A safety scanner sits in the corner of a mobile robot, well to one side of the only post that can carry it. The bracket joins the two.

Datum: x outward from the post's face, y sideways from the post's screw line, z up from the floor.

- Post: 25 mm wide, two M5 threads at y 0, z 182 and 202.
- Scanner: 280 g, 60 x 60 mm base at z 166, centred at x 37.5, y 121; four M4 threads in a 36 mm square, screwed from below.
- Its 5 mm cable comes through at y 25, z 190, in a grommet for a 14 mm hole.
- Free room: body skin at x 91 and y 176, with a rounded corner of 58 mm radius; a ledge above at z 218; a caster seat below at z 138 or, at the robot's other end, a caster shelf that rocks up to z 149.
- Shocks of 5 g from floor joints. The scanner must not sag or turn.
- 200 a year.

The scanner hangs 121 mm to the side of its screws, so the bracket must resist twisting at the post more than plain weight. One bend in 3 mm aluminium 5052-H32 is enough. The sheet is laser-cut and folded to an inside radius of 3 mm.

The upright is 49 mm high and runs the full 163.5 mm width, from the post to the scanner's far edge. It works as a beam on edge. At 5 g the scanner pulls with 14 N, or 1.7 N m at the post. The bracket's own 145 g, centred 69 mm to the side, adds 0.5 N m. On a section of 3 x 49²/6 = 1,200 mm³ these 2.2 N m make under 2 MPa, and the two M5 screws, 20 mm apart, take about 110 N each as a couple.

The foot reaches 67.5 mm out and carries the whole scanner base, with four 4.5 mm holes. The cable's 14 mm hole goes through the upright beside the post.

The part in build123d (millimetres):

```python
"""Scanner bracket. The origin is the robot's middle, on the floor: the post's face lies at x 382.5 and its screw line at y 147."""

import math
from collections import namedtuple
from build123d import *

X, Y, Z = Vector(1, 0, 0), Vector(0, 1, 0), Vector(0, 0, 1)
SIDES = (-1, 1)
CLEAR = {2.5: 2.9, 3: 3.4, 4: 4.5, 5: 5.5, 6: 6.6, 8: 9, 10: 11}
SCANNER_AT, SCANNER_Z, SCANNER_W, SCANNER_SCREWS = (420, 268), 166, 60, 36
POST_W, POST_Y, POST_XS = 25, 147, (-370, 240, 370)
WALL_END = POST_XS[-1] + POST_W / 2
BRACKET_T, BRACKET_TOP, BRACKET_SCREW_ZS, SCANNER_LEAD, SCANNER_LEAD_D = 3, 212, (182, 202), (172, 190), 14
Drilling = namedtuple("Drilling", "at along d depth tap thread pitch sink ream", defaults=(0, 0, 0, 0, 0))


def grid(length, width):
    return [(a * length / 2, b * width / 2) for a in SIDES for b in SIDES]


def facing(at, z=Z, x=None):
    return Location(Plane(Vector(at), x_dir=x, z_dir=z))


def plain(at, along, d, depth, sink=0):
    return Drilling(Vector(at), along, d, depth, sink=sink)


def drill(holes):
    """Cuts the holes out of the piece in hand."""
    cutters = []
    for hole in holes:
        r, mouth = hole.d / 2, (hole.tap or hole.ream or hole.d) / 2
        side = [(hole.sink / 2, -1), (hole.sink / 2, 0), (mouth, hole.sink / 2 - mouth)] if hole.sink else [(mouth, -0.5)]
        if hole.thread:
            side += [(mouth, hole.thread), (r, hole.thread)]
        if hole.depth > hole.thread:
            side += [(r, hole.depth)]
        section = Wire.make_polygon([(u, 0, v) for u, v in [(0, side[0][1]), *side, (0, hole.depth + 0.6 * r)]])
        cutters.append(Solid.revolve(Face(section), 360, Axis.Z).moved(facing(hole.at, hole.along)))
    add(cutters, mode=Mode.SUBTRACT)


def bends_of(corners, radii):
    """Start, middle and end of the arc that rounds each inner corner of a path."""
    arcs = []
    for a, b, c, r in zip(corners, corners[1:], corners[2:], radii):
        back, on = (a - b).normalized(), (c - b).normalized()
        half = math.radians(back.get_angle(on)) / 2
        arcs.append((b + back * r / math.tan(half), b + (back + on).normalized() * (r / math.sin(half) - r), b + on * r / math.tan(half)))
    return arcs


Fold = namedtuple("Fold", "corners radii t plane", defaults=(Plane.XY,))  # one face of a bent sheet, the metal to its left; inside radii


def fold_face(fold, share):
    """Corners and radii of the surface that lies that share of the way through the sheet."""
    points = [Vector(p) for p in fold.corners]
    ways = [(b - a).normalized() for a, b in zip(points, points[1:])]
    lefts = [Z.cross(w) for w in (ways[0], *ways, ways[-1])]
    corners = [p + (a + b) / (1 + a.dot(b)) * share * fold.t for p, a, b in zip(points, lefts, lefts[1:])]
    return corners, [r + fold.t * (1 - share if a.cross(b).Z > 0 else share) for r, a, b in zip(fold.radii, ways, ways[1:])]


def folded(fold):
    """The section of a bent sheet."""
    faces = [fold_face(fold, share) for share in (0, 1)]
    with BuildSketch(fold.plane) as section:
        with BuildLine():
            for corners, radii in faces:
                last = corners[0]
                for arc in bends_of(corners, radii):
                    Line(last, arc[0])
                    ThreePointArc(*arc)
                    last = arc[2]
                Line(last, corners[-1])
            for end in (0, -1):
                Line(faces[0][0][end], faces[1][0][end])
        make_face()
    return section.sketch


BRACKET_FOLD = Fold([(WALL_END, BRACKET_TOP), (WALL_END, SCANNER_Z - BRACKET_T), (SCANNER_AT[0] + SCANNER_W / 2, SCANNER_Z - BRACKET_T)], [3], BRACKET_T,
                    Plane.XZ.offset(-POST_Y + POST_W / 2))

with BuildPart() as piece:
    extrude(folded(BRACKET_FOLD), amount=SCANNER_AT[1] + SCANNER_W / 2 - POST_Y + POST_W / 2, dir=Y)
    drill([plain((WALL_END, POST_Y, z), X, CLEAR[5], BRACKET_T) for z in BRACKET_SCREW_ZS] + [plain((WALL_END, *SCANNER_LEAD), X, SCANNER_LEAD_D, BRACKET_T)]
          + [plain((SCANNER_AT[0] + x, SCANNER_AT[1] + y, SCANNER_Z), -Z, CLEAR[4], BRACKET_T) for x, y in grid(SCANNER_SCREWS, SCANNER_SCREWS)])

result = piece.part
```
